- Carries a garage jack's saddle at the tip of the lifting arm and stays level as the arm swings from 13.7° below level to 60° above. 8,000 a year.
- Datum: the arm pins' axis, on the centre plane.
- Arm: inner faces at ±58 mm. A 19.9 mm journal reaches in from each to ±31.5 mm. The arm's front ends sweep a 32 mm radius.
- Levelling links: a 15.9 mm cross pin, 37 mm ahead and 26 mm below. The links' inner faces are at ±66.5 mm.
- Saddle: a steel dish, flat underneath to 49 mm radius, 15 mm above the datum. It turns on a central shoulder screw whose 10 mm shoulder enters 3.7 mm, with 13 mm of M8 below.
- Room: 60 mm behind, except that the front edge of the arm's bottom plate sweeps a 41 mm radius under the datum, from 34 mm behind it with the arm down to 13 mm ahead with the arm up. The floor is 44 mm below when lowered.
- Load: 24.5 kN, at worst 58 mm off centre. Each link then carries 43 kN.

This piece joins three bearings and a seat in a small space, so it is a ductile iron sand casting. It is 112 mm wide, which leaves 2 mm to each side of the arm.

The 20 mm holes for the journals are 26 mm deep, in a rib about 30 mm thick. The link pin's load comes in 45 mm away, and the side walls between are about 17 mm thick. They thin to 6 to 7 mm at the front window, where the draft takes its share.

Bosses carry the cross pin out to 65.5 mm, 1 mm short of the links, to keep its overhang small. Their 12 mm radius just clears the arm's swinging ends. The lowest point is 38.5 mm below the datum, 5.5 mm above the floor.

At the rear a half-round seat of 50 mm radius supports the dish to the edge of its flat. The pocket opens downward with draft, and each boss has its own core. The top is milled, and the pin and screw holes are drilled in a jig.

CAD program (FreeCAD, mm):

```python
"""Saddle bracket."""

from math import degrees, radians, tan
import FreeCAD as App
import Part
from FreeCAD import Vector

LINK_DROP = (-37, -26)
CHEEK_Y = 58
JOURNAL_D = 20
LINK_T = 15
LINK_Y = 84
LINK_JOG = 2.5
LINK_PIN_D = 16
LINK_EYE_R = 12.5
BRACKET_W, BRACKET_TOP, BRACKET_FRONT, BRACKET_BACK, BRACKET_WALL, BRACKET_PIN_DEEP = 2 * CHEEK_Y - 4, 15, -55, 41, 8, 26
BRACKET_SIDE, RIB_R, SEAT_R = 18, 15, 50  # side walls behind the window, rib round the arm pins, seat under the saddle's flat
SADDLE_T = 6
SCREW_SINK = 9.7 - SADDLE_T
POINT = 1 / tan(radians(59))  # a drill's point, for each mm of radius
SIDES = (-1, 1)


def polygon_face(points):
    return Part.Face(Part.makePolygon(points + points[:1]))


def xz_prism(points, half_width):
    """A profile in x and z, as wide to either side of the middle."""
    face = polygon_face([Vector(x, -half_width, z) for x, z in points])
    return face.extrude(Vector(0, 2 * half_width, 0))


def yz_prism(points, x_from, x_to):
    face = polygon_face([Vector(x_from, y, z) for y, z in points])
    return face.extrude(Vector(x_to - x_from, 0, 0))


def cross_edges(shape, low, high):
    """The edges along y between two heights."""
    return [
        e for e in shape.Edges
        if abs(e.tangentAt(e.FirstParameter).y) > 0.999 and low < e.CenterOfMass.z < high
    ]


def drilled(at, along, d, depth):
    """The room that a drill takes out."""
    r = d / 2
    body = Part.makeCylinder(r, depth, at, along)
    return body.fuse(Part.makeCone(r, 0, r * POINT, at + along * depth, along))


def inside_corners(solid):
    """The sharp edges that a pattern maker fillets."""
    corners = []
    for edge in solid.Edges:
        middle = edge.discretize(3)[1]
        normals = [f.normalAt(*f.Surface.parameter(middle)) for f in solid.ancestorsOfType(edge, Part.Face)]
        across = (normals[0] - normals[-1]) * 0.2
        if across.Length > 0.07 and solid.isInside(middle + across, 1e-6, False):
            corners.append(edge)
    return corners


def window_room(inner, side_y):
    """The room between the side walls, which flares towards the front and narrows upwards."""
    z_from, z_to = -40, 7
    draft = tan(radians(1.1))
    in_from, in_to = draft * (z_from + 45), draft * (z_to + 45)

    corner = Vector(-48, side_y + 1, 0)
    flare = Vector(-51, inner / 2 + 1, 0) - corner
    turn = degrees(flare.getAngle(Vector(-1, 0, 0)))
    down = Vector(0, 0, -1)
    section = polygon_face([
        Vector(corner.x, corner.y - in_from, z_from),
        Vector(corner.x, corner.y - in_to, z_to),
        Vector(corner.x, -10, z_to),
        Vector(corner.x, -10, z_from),
    ])

    # the wall runs straight, turns round the corner and flares out
    straight = section.extrude(Vector(25 - corner.x, 0, 0))
    bend = section.revolve(corner, down, turn)
    flared = section.rotated(corner, down, turn).extrude(flare * 2)
    half = straight.multiFuse([bend, flared])
    room = half.fuse(half.mirror(Vector(0, 0, 0), Vector(0, 1, 0)))

    y = inner / 2 + 1
    front = yz_prism(
        [(in_from - y, z_from), (y - in_from, z_from), (y - in_to, z_to), (in_to - y, z_to)],
        -65, 25,
    )
    return room.common(front).removeSplitter()


BOSS_Y = LINK_Y - LINK_JOG - LINK_T - 1  # the bosses carry the link pin out to the links


def bracket_casting():
    """The origin lies on the arm pins' axis."""
    top, bottom, inner, side_y = BRACKET_TOP, LINK_DROP[1] - LINK_EYE_R, BRACKET_W - 2 * BRACKET_WALL, BRACKET_W / 2 - BRACKET_SIDE
    casting = xz_prism(
        [(BRACKET_FRONT, top), (BRACKET_FRONT + 1.5, bottom), (-29, bottom), (13, -13), (20, 5), (BRACKET_BACK - 0.4, 5), (BRACKET_BACK, top)],
        BRACKET_W,
    )
    casting = casting.makeFillet(4, cross_edges(casting, bottom + 1, top - 1))
    casting = casting.makeFillet(LINK_EYE_R, cross_edges(casting, bottom - 1, bottom + 0.01))
    casting = casting.common(yz_prism(
        [(-BRACKET_W / 2, top), (1.1 - BRACKET_W / 2, top - 60), (BRACKET_W / 2 - 1.1, top - 60), (BRACKET_W / 2, top)],
        -60, 60,
    ))

    # leaves the front wall, the top and the rib for the pins
    pocket = xz_prism(
        [(-60, -45), (20, -45), (20, -RIB_R), (-RIB_R, -RIB_R), (-RIB_R - 1, 6), (-46, 6), (-47, -12), (-60, -12)],
        inner,
    )
    pocket = pocket.common(window_room(inner, side_y)).Solids[0]
    ceiling = max(pocket.Faces, key=lambda f: f.CenterOfMass.z)
    pocket = pocket.makeFillet(3, ceiling.Edges)
    casting = casting.cut(pocket).Solids[0]
    casting = casting.makeFillet(2, inside_corners(casting))

    # carries the saddle's rear edge
    seat = polygon_face([
        Vector(0, y, z)
        for y, z in [(0, top), (SEAT_R + 0.4, top), (SEAT_R, 5), (8, -RIB_R + 1), (0, -RIB_R + 1)]
    ]).revolve(Vector(0, 0, 0), Vector(0, 0, -1), 180)
    casting = casting.fuse(seat)
    for s in SIDES:
        boss = Part.makeCylinder(
            LINK_EYE_R - 0.5,
            BOSS_Y - BRACKET_W / 2 + 2,
            Vector(LINK_DROP[0], s * BOSS_Y, LINK_DROP[1]),
            Vector(0, -s, 0),
        )
        casting = casting.fuse(boss)
    return casting.removeSplitter()


bracket = bracket_casting()
for s in SIDES:
    bracket = bracket.cut(drilled(Vector(0, s * BRACKET_W / 2, 0), Vector(0, -s, 0), JOURNAL_D, BRACKET_PIN_DEEP))

link_pin = Part.makeCylinder(
    LINK_PIN_D / 2,
    2 * (BOSS_Y + 1),
    Vector(LINK_DROP[0], -BOSS_Y - 1, LINK_DROP[1]),
    Vector(0, 1, 0),
)
screw_at, down = Vector(0, 0, BRACKET_TOP), Vector(0, 0, -1)
tap = Part.makeCylinder(8 / 2, 24, screw_at, down)

result = (
    bracket.cut(link_pin)
    .cut(drilled(screw_at, down, 6.8, 32))
    .cut(tap)
    .cut(drilled(screw_at, down, 10.1, SCREW_SINK))
)
Part.show(result)
```
